Behind a servo motor sits an encoder that needs a removable cover, dust-tight and hose-proof. Datum: the bracket face that the cover seats on; depths run away from the motor.

- Bracket: round pad, 53 across and 4 high, with a 1.5 mm O-ring that stands to 54.0 across, its middle at depth 2.1.
- Four M2.5 screws on a 62.5 circle, 32° from +X and every 90°.
- Encoder: 52 across down to depth 7.6, then 41.6; its tallest part reaches depth 21.2.
- Lead: leaves toward +Y at depth 17.2. Its soft bush needs a flat wall 3.0 thick. The bush's neck is an arch of 4.25 radius whose sides flare 5° to a flat foot, 5 from the lead's axis on the seat's side.
- Within 60 × 60 and 27 deep; four M4 screws on a 70 circle at 45° need a free path for their key.
- It is taken off for service.
- 50,000 a year.

A closed cup with a lead hole, in this number, is an injection moulding. PBT-GF30 V0 is stiff at the screws and doesn't feed a fire.

The cup is 24.5 deep with a 2 mm back, so 1.3 mm is left over the encoder's tallest part. The round wall is about 1.6 thick and drafted 1°. At the rim a square flange, 2.5 thick, takes the screws, and its corners are cut back for the M4 key.

The bore of 53.4 squeezes the O-ring by about a fifth. Its mouth opens at 19° to 54.4, wider than the ring at 54.0, so the ring rides in under a hand's force and isn't cut.

A round wall can't seal a flat bush, so the +Y side is flat inside and out, 16 wide and 3 thick. A side core forms the arch there. The rest pulls straight off the core.

CAD program (CadQuery, mm):

```python
"""Encoder cover. z = 0 is its back"""

import math
import cadquery as cq

COVER_L = 24.5
FLANGE = 60
MOUNT_PCD = 70
FLANGE_T = 6.5
TIE_PCD = 62.5
TIE_TURN = 13
RELIEF_R, BODY_R = 4.4, 1.5  # corner reliefs for the mounting screws and their key
MOULD_DRAFT = 1
SLIGHT_DRAFT = 0.6
CLEAR_M25 = 2.9
PAD_D = 53
PAD_H = 4
PAD_Z = COVER_L - PAD_H
COVER_D, COVER_WALL, COVER_FLANGE_T, COVER_R, COVER_PLAY = 56.6, 2, 2.5, 2.5, 0.4
COVER_LEAD, COVER_LEAD_ANGLE = 1.4, 19  # the mouth is wider than the greased O-ring, and rides up it with a hand's force
EXIT_Z, EXIT_Y, EXIT_W = 7.3, 28.2, 16
OUTLET_LEAD_H = 6.2
GASKET_GAP = 1.2
BUSH_HOLE = 8.5
BUSH_WALL = 3
BUSH_FLARE, BUSH_FLAT = 5, OUTLET_LEAD_H - GASKET_GAP  # its neck is an arch on a flat foot, so it can't turn


def polar(radius, angle):
    return radius * math.cos(math.radians(angle)), radius * math.sin(math.radians(angle))


def lean(height, angle):
    """How far a wall of that height leans at that angle."""
    return height * math.tan(math.radians(angle))


def downward(z):
    return cq.Plane(origin=(0, 0, z), xDir=(1, 0, 0), normal=(0, 0, -1))


COVER_SCREWS = [polar(TIE_PCD / 2, 45 - TIE_TURN + 90 * k) for k in range(4)]
MOUNTS = [polar(MOUNT_PCD / 2, 45 + 90 * k) for k in range(4)]
EXIT = cq.Plane(origin=(0, EXIT_Y, EXIT_Z), xDir=(1, 0, 0), normal=(0, 1, 0))  # where the lead leaves the wall


def half_section(points):
    """The section to revolve, from (radius, z) or (radius, z, corner radius)."""
    outline = [p[:2] for p in points]
    section = cq.Sketch().polygon(outline + outline[:1])
    for r, z, corner in (p for p in points if len(p) > 2):
        section = section.reset().vertices(cq.selectors.NearestToPointSelector((r, z, 0))).fillet(corner)
    return section.reset()


def body_outline(size=FLANGE):
    """The square of the body, with its corners relieved."""
    pitch = 2 * (MOUNTS[0][0] - RELIEF_R) + FLANGE_T * 4
    return (
        cq.Sketch()
        .rect(size, size)
        .rarray(pitch, pitch, 2, 2)
        .rect(FLANGE_T * 4, FLANGE_T * 4, mode="s")
        .reset()
        .vertices("not(<X or >X or <Y or >Y)")
        .fillet(RELIEF_R)
        .reset()
        .vertices("<X or >X or <Y or >Y")
        .fillet(BODY_R)
        .reset()
    )


def bush_neck(plane):
    """The opening for a lead's bush: an arch whose sides flare to a flat foot, toward -y."""
    r = BUSH_HOLE / 2
    x, y = polar(r, BUSH_FLARE)
    foot = x + lean(y + BUSH_FLAT, BUSH_FLARE)
    return (
        cq.Workplane(plane)
        .moveTo(x, y)
        .threePointArc((0, r), (-x, y))
        .lineTo(-foot, -BUSH_FLAT)
        .lineTo(foot, -BUSH_FLAT)
        .close()
    )


neck, outer, inner = COVER_L - COVER_FLANGE_T, COVER_D / 2, (PAD_D + COVER_PLAY) / 2
seat = inner - lean(PAD_H, SLIGHT_DRAFT)

body = (
    cq.Workplane("XZ")
    .placeSketch(half_section([(0, 0), (outer - lean(neck, MOULD_DRAFT), 0, COVER_R), (outer, neck), (0, neck)]))
    .revolve(360, (0, 0, 0), (0, 1, 0))
)
flange = (
    cq.Workplane(downward(COVER_L))
    .placeSketch(body_outline(FLANGE - 0.4))
    .extrude(COVER_FLANGE_T, taper=MOULD_DRAFT)
)

# flat for the lead's bush, outside
flat_h = EXIT_Y + lean(neck - EXIT_Z, MOULD_DRAFT)
outside_flat = (
    cq.Workplane(downward(neck))
    .placeSketch(cq.Sketch().push([(0, -flat_h / 2)]).rect(EXIT_W, flat_h).reset().vertices().fillet(1).reset())
    .extrude(neck - COVER_WALL / 2, taper=MOULD_DRAFT)
)

cavity = (
    cq.Workplane("XZ")
    .placeSketch(
        half_section([
            (0, COVER_WALL),
            (seat - lean(PAD_Z - COVER_WALL, MOULD_DRAFT), COVER_WALL, 1),
            (seat, PAD_Z),
            (inner, COVER_L - COVER_LEAD),
            (inner + lean(COVER_LEAD, COVER_LEAD_ANGLE), COVER_L),
            (0, COVER_L),
        ])
    )
    .revolve(360, (0, 0, 0), (0, 1, 0))
)

# and inside
inside_y = EXIT_Y - BUSH_WALL - lean(EXIT_Z - COVER_WALL, MOULD_DRAFT)
inside_flat = (
    cq.Workplane("XY", origin=(0, inside_y + (BUSH_WALL - 0.5) / 2, COVER_WALL))
    .rect(EXIT_W, BUSH_WALL - 0.5)
    .extrude(2 * (EXIT_Z - COVER_WALL) + 1, taper=MOULD_DRAFT)
)

screw_holes = cq.Workplane("XY").pushPoints(COVER_SCREWS).circle(CLEAR_M25 / 2).extrude(COVER_L)

result = (
    body.union(flange)
    .union(outside_flat)
    .cut(cavity)
    .union(inside_flat)
    .cut(bush_neck(EXIT).extrude(BUSH_WALL + 1, both=True))
    .cut(screw_holes)
)
```
